This plate is the floor of the equipment bay in a small six-rotor aircraft, and with a second plate it clamps the six arms. From its centre, with +y to the nose and all points mirrored about x = 0, M3 arm fasteners pass at (37.3, 78.6), (43.5, 69.5), (28.8, 66.2), (66.2, 0.7), (64.6, -10.2), (51.6, -2.7), (31.8, -57.1), (22.3, -62.7) and (20.0, -47.8) mm. Posts with M3 threads stand at (19, 77), (30, 0), (14.6, -70.5) and the last arm point. Circuit boards use M3 holes on centred 30.5 and 45 mm squares, with cables passing beneath them, and a 1.5 mm upright panel has 6 mm wide tabs at (5, 87.5). Each rotor lifts with 5 N, up to 84.5 mm outside its arm's outer two fasteners. We need 2,000 a year, light and cheap, for dry outdoor use.

The arm fasteners spread over 130 mm at the middle but much less elsewhere, so the outline follows them: lobes 145 mm across at the sides and a 67 mm waist ahead of them. At least 4 mm of laminate stays outside every arm hole.

I use 1.5 mm FR4. Clamped with its partner plate on the far side of the arms, it works as one skin of a shallow beam, so it can be thin. Aluminium would be half as heavy again.

The plate is drilled and routed, which needs no tooling. All M3 holes are 3.2 mm. The boards get a solid seat between two large windows that save mass, with a 20 x 9 mm cable window in its middle. The panel's tabs get slots of 6.2 x 1.7 mm, with round reliefs so that a square tab seats fully. Other inside corners are 1.2 mm or more, for a 2 mm bit. The tab slots are too narrow for that bit and are routed with one of 1.5 mm.

The part in CadQuery (millimetres):

```python
"""Inner plate."""

from math import cos, radians, sin, tan
import cadquery as cq

PLATE_T = 1.5
SCREW_HOLE_D = 3.2  # M3; friction in the clamped stack keeps an arm from rocking
CORNER_R = 1.2  # just over the radius of a 2 mm router bit
SLOT_W, STRAP_L, TIE_L = 3, 20.5, 12.5  # slots for a 20 mm strap and for cable ties
MOTOR_CIRCLE_R = 150
MOTOR_STEP = 55.6  # 140 mm between neighbours, for 127 mm propellers
SHORT_REACH, LONG_REACH = 70, 84.5  # motor axis to the root's bolt pair
STATIONS = {"rear": (0.5, -59.5, LONG_REACH), "side": (1.5, -8.5, LONG_REACH), "front": (2.5, 34, SHORT_REACH)}  # steps from the tail, arm's heading, reach
BOLT_PITCH, BOLT_APEX = 11, 14
NOSE = [(0, 95, 85), (20.5, 90.5, 2), (22.5, 86, 2)]
BODY_EDGE = [*NOSE, (29.5, 83, 3), (38, 89, 3), (51.5, 69, 2), (33.5, 50, 34), (33.5, 20.5, 17), (73, 5.5, 3), (69.5, -17, 2),
             (36.5, -22.5, 6), (32, -41, 44), (39.5, -60, 2), (21, -71, 12), (15, -95.5, 2)]
FC_SQUARES = (30.5, 45)  # flight controller patterns, M3
POSTS = [(19, 77), (30, 0), (14.6, -70.5)]
SPARE_HOLES = [(26.3, 56), (26.3, 37.5)]
FRONT_WINDOW = [(0, 65.3), (11, 58.5), (11, 53), (0, 42)]
REAR_WINDOW = [(0, -42), (11, -52.5), (11, -59), (0, -65)]
TAIL_SLOT = (6, -79, STRAP_L)
INNER_WINDOW = [(8.5, 17.5), (17.5, 29), (17.5, 38)]  # before and behind the board seat
CABLE_WINDOW = (20, 9)
INNER_SLOTS = [(22, 0, TIE_L), TAIL_SLOT]
TAB_W, TAB_X, TAB_PLAY, RELIEF_D = 6, 5, 0.2, 2  # the play takes 0.075 on the sheet and 0.1 on the routing
CAMERA_Y = 87.5


def both_sides(points):
    """Each point and its mirror image about x = 0."""
    return [(side * x, y) for x, y, *_ in points for side in (1, -1)]


def closed(half):
    """A half outline, followed by its mirror image."""
    return [*half, *((-x, *rest) for x, *rest in reversed(half) if x)]


def square(size):
    return both_sides([(size / 2, size / 2), (size / 2, -size / 2)])


def arm_place(station, side):
    """The motor axis and heading of an arm; side is 1 on +x, -1 on -x."""
    steps, heading, _ = STATIONS[station]
    angle = radians(steps * MOTOR_STEP)
    motor = (side * MOTOR_CIRCLE_R * sin(angle), -MOTOR_CIRCLE_R * cos(angle), 0)
    return cq.Location(motor) * cq.Location((0, 0, 0), (0, 0, 1), heading if side > 0 else 180 - heading)


def root_holes(reach):
    """The bolt pair and the apex hole of an arm."""
    return [(-reach, BOLT_PITCH / 2), (-reach, -BOLT_PITCH / 2), (-reach - BOLT_APEX, 0)]


def root_points(station, side):
    """The same three holes in the centre plates."""
    return [(arm_place(station, side) * cq.Location((x, y, 0))).toTuple()[0][:2] for x, y in root_holes(STATIONS[station][2])]


ROOT_POINTS = [point for station in STATIONS for side in (1, -1) for point in root_points(station, side)]
POST_POINTS = both_sides(POSTS)
BOARD_POINTS = [point for size in FC_SQUARES for point in square(size)]
TAB_POINTS = both_sides([(TAB_X, CAMERA_Y)])


def rounded(corners):
    """A plate through corners (x, y, radius); with no radius given, a corner has the router's."""
    outline = cq.Workplane("XY")
    for i, (x, y, *given) in enumerate(corners):
        radius = given[0] if given else CORNER_R
        corner = cq.Vector(x, y, 0)
        back = (cq.Vector(*corners[i - 1][:2], 0) - corner).normalized()
        ahead = (cq.Vector(*corners[(i + 1) % len(corners)][:2], 0) - corner).normalized()
        half_angle = back.getAngle(ahead) / 2
        setback = radius / tan(half_angle)
        start = corner + back * setback
        middle = corner + (back + ahead).normalized() * (radius / sin(half_angle) - radius)
        end = corner + ahead * setback
        outline = outline.lineTo(start.x, start.y) if i else outline.moveTo(start.x, start.y)
        outline = outline.threePointArc((middle.x, middle.y), (end.x, end.y))
    return outline.close().extrude(PLATE_T)


def rounded_rects(points, width, length):
    """Cutters for rectangular openings with the router's corners."""
    return cq.Workplane("XY").pushPoints(points).rect(width, length).extrude(PLATE_T).edges("|Z").fillet(CORNER_R)


def tab_slot(length, relief_d):
    """A slot for a plate's square tab, with a relief at each corner."""
    x, y, r = length / 2, (PLATE_T + TAB_PLAY) / 2, relief_d / 2
    return (
        cq.Workplane("XY")
        .moveTo(-x, y)
        .threePointArc((-x + r, y + r), (-x + relief_d, y))
        .lineTo(x - relief_d, y)
        .threePointArc((x - r, y + r), (x, y))
        .lineTo(x, -y)
        .threePointArc((x - r, -y - r), (x - relief_d, -y))
        .lineTo(-x + relief_d, -y)
        .threePointArc((-x + r, -y - r), (-x, -y))
        .close()
        .extrude(PLATE_T)
    )


def centre_blank():
    """What both centre plates share: outline, end windows, camera tab slots and root holes."""
    blank = rounded(closed(BODY_EDGE))
    for window in (FRONT_WINDOW, REAR_WINDOW):
        blank = blank.cut(rounded(closed(window)))
    for x, y in TAB_POINTS:
        blank = blank.cut(tab_slot(TAB_W + TAB_PLAY, RELIEF_D).translate((x, y, 0)))
    return blank.cut(cq.Workplane("XY").pushPoints(ROOT_POINTS).circle(SCREW_HOLE_D / 2).extrude(PLATE_T))


piece = centre_blank()
for x, y, length in INNER_SLOTS:
    piece = piece.cut(rounded_rects(both_sides([(x, y)]), SLOT_W, length))
for turn in (0, 180):
    piece = piece.cut(rounded(closed(INNER_WINDOW)).rotate((0, 0, 0), (0, 0, 1), turn))
piece = piece.cut(rounded_rects([(0, 0)], *CABLE_WINDOW))
piece = piece.cut(
    cq.Workplane("XY")
    .pushPoints(POST_POINTS + BOARD_POINTS + both_sides(SPARE_HOLES))
    .circle(SCREW_HOLE_D / 2)
    .extrude(PLATE_T)
)

result = piece
```
